Please design the pivot shaft that joins a rover's suspension beam to a bevel gear inside the body. Two 5 mm cables must pass through it.

From the rover's middle, outward:
- gear: 25 mm bore, keyway for an 8 × 7 × 20 key, front face at 22.6 mm, back at 45 mm, then a 1 mm shim
- bearings, 25 mm bore and 12 mm wide, starting at 46 and 165 mm
- seal for a 30 mm shaft, 178 to 185 mm
- beam: inner face at 196 mm, 24 mm bore, six 6.6 mm holes on a 40 mm circle
- the housing leaves a 56 mm recess from 185 mm outward

The beam lifts with up to 570 N at 300 mm and rocks through 15° each way. Someone leaning on the rover puts 150 N m into the shaft. Damp sand reaches the outer end. Yearly need: four.

Damp and a running seal lead me to stainless, and the keyway to a strong one: 17-4PH in condition H1025. The bar is bought already aged, so no heat treatment moves the turned sizes; it wants carbide tools and turns more slowly than 303. The shaft is drilled from both ends, then its journals are turned against the centre.

The bore is 14 mm, opening to 16 mm toward the beam. Two 5 mm cables pass side by side. At the outer bearing 570 N × 129 mm gives 74 N m, or 58 MPa in the hollow section.

Between the journals the diameter drops to 24.6 mm, so that length passes freely through the outer bearing. A circlip groove at the gear's front face holds the stack. The 54 mm flange is 10 mm thick, tapped M6, and has a 23.96 mm pilot for the beam.

The keyway is the weak spot. It leaves 1.5 mm of wall over the bore. At 150 N m the key presses with 12 kN on 12 × 3.3 mm, about 300 MPa, which is more than annealed 303 bears without marking. Ordinary rocking loads are far lower. But the leaning load must be borne too, and annealed 303 yields at about 240 MPa, so in that steel the keyway would be overloaded by a quarter. 17-4PH in condition H1025 yields at about 1000 MPa, over three times the key's pressure.

CAD program (build123d, mm):

```python
"""Rocker shaft, of 17-4PH stainless in condition H1025: the key would crush annealed 303."""

import math
from types import SimpleNamespace as Sizes
from build123d import *

BREAK = 0.4  # lead-in on turned edges and bores
SLIP = 0.04  # play of a pilot, taken off the shaft
CLOSE = 0.01  # play of the bearings' journals: the inner rings slide on and are held endwise
ROCKER = Sizes(y=196, t=22, boss=48, end=44, neck=(113, -54), knee=(205, -54), shin=(147, -132), under=-88, corner=8, floor=4, pad=9, pad_half=30)
PIVOT_BEARING, PIVOT_SEAL = (25, 47, 12), (30, 47, 7)
AXLE = Sizes(d=66, barrel=70, inner=46, flange=98, t=6.5, pcd=85, n=6, m=5, recess=56, bore=43, seat=165)
SHAFT = Sizes(flange=54, t=10, pcd=40, n=6, m=6, pilot=24, pilot_h=4, bore=14, mouth=16, step=105, end=19.3, groove=23.9, slot=1.3, relief=24.6, runout=2)
MITRE = Sizes(module=3, teeth=20, face=13, back=45, front=22.6, hub=48, backlash=0.2)
KEY = Sizes(wide=8, high=7, long=20, seat=4, at=34)  # DIN 6885
BELOW = (Align.CENTER, Align.CENTER, Align.MAX)
Y = Vector(0, 1, 0)
Z = Vector(0, 0, 1)


def polar(r, angle, centre=(0, 0)):
    return centre[0] + r * math.cos(math.radians(angle)), centre[1] + r * math.sin(math.radians(angle))


def circle_of(pcd, n, turn=0):
    return [polar(pcd / 2, turn + 360 * k / n) for k in range(n)]


def from_above(spots, z):
    return [Pos(x, y, z) for x, y in spots]


def outline(points):
    """A face through corners (x, y) or (x, y, radius)."""
    corners, ends, edges = [Vector(p[0], p[1]) for p in points], [], []
    for k, p in enumerate(points):
        here = corners[k]
        back, on = (corners[k - 1] - here).normalized(), (corners[(k + 1) % len(points)] - here).normalized()
        r, half = p[2] if len(p) > 2 else 0, math.acos(max(-1, min(1, back.dot(on)))) / 2
        ends.append((here + back * r / math.tan(half), here + (back + on).normalized() * r * (1 / math.sin(half) - 1), here + on * r / math.tan(half)) if r else (here, None, here))
    for before, (a, middle, b) in zip(ends[-1:] + ends, ends):
        if (a - before[2]).length > 1e-6:
            edges.append(Edge.make_line(before[2], a))
        if middle is not None:
            edges.append(Edge.make_three_point_arc(a, middle, b))
    face = Face(Wire(edges))
    return face if face.normal_at().Z > 0 else -face


def section(points, broken=BREAK):
    """Half section of a round piece through (diameter, z) or (diameter, z, radius); square outside corners are chamfered."""
    ps = [Vector(p[0] / 2, p[1]) for p in points]
    sense = sum(a.cross(b).Z for a, b in zip(ps, ps[1:] + ps[:1]))
    cut = []
    for k, here in enumerate(ps):
        back, on = ps[k - 1] - here, ps[(k + 1) % len(ps)] - here
        if broken and len(points[k]) == 2 and here.X > 0 and abs(back.dot(on)) < 1e-6 and on.cross(back).Z * sense > 0:
            size = min(broken, back.length / 2.5, on.length / 2.5)
            cut += [tuple(here + way.normalized() * size)[:2] for way in (back, on)]
        else:
            cut.append((here.X, here.Y, *points[k][2:]))
    return Plane.XZ * outline(cut)


def journal(bearing):
    return bearing[0] - CLOSE


def drill(places, d, depth):
    with Locations(*places):
        Cylinder(d / 2, depth, align=BELOW, mode=Mode.SUBTRACT)


RELIEF = (AXLE.inner + PIVOT_BEARING[2] + SHAFT.runout, AXLE.seat - SHAFT.runout)  # between the shaft's journals

s, d, shoulder, pilot = SHAFT, journal(PIVOT_BEARING), AXLE.seat + PIVOT_BEARING[2], SHAFT.pilot - SLIP
with BuildPart() as shaft:
    revolve(section([(s.bore, s.end), (d, s.end), (d, MITRE.front - s.slot, 0), (s.groove, MITRE.front - s.slot), (s.groove, MITRE.front), (d, MITRE.front, 0),
                     (d, RELIEF[0], 0), (s.relief, RELIEF[0]), (s.relief, RELIEF[1]), (d, RELIEF[1], 0), (d, shoulder),
                     (PIVOT_SEAL[0], shoulder), (PIVOT_SEAL[0], ROCKER.y - s.t), (s.flange, ROCKER.y - s.t), (s.flange, ROCKER.y),
                     (pilot, ROCKER.y), (pilot, ROCKER.y + s.pilot_h), (s.mouth, ROCKER.y + s.pilot_h), (s.mouth, s.step), (s.bore, s.step - 0.36)]), Axis.Z)
    drill(from_above(circle_of(s.pcd, s.n), ROCKER.y), s.m, s.t)
    with BuildSketch(Plane((0, PIVOT_BEARING[0] / 2 - KEY.seat, KEY.at), Z, Y)):
        SlotOverall(KEY.long, KEY.wide)
    extrude(amount=KEY.high, mode=Mode.SUBTRACT)

result = shaft.part
```
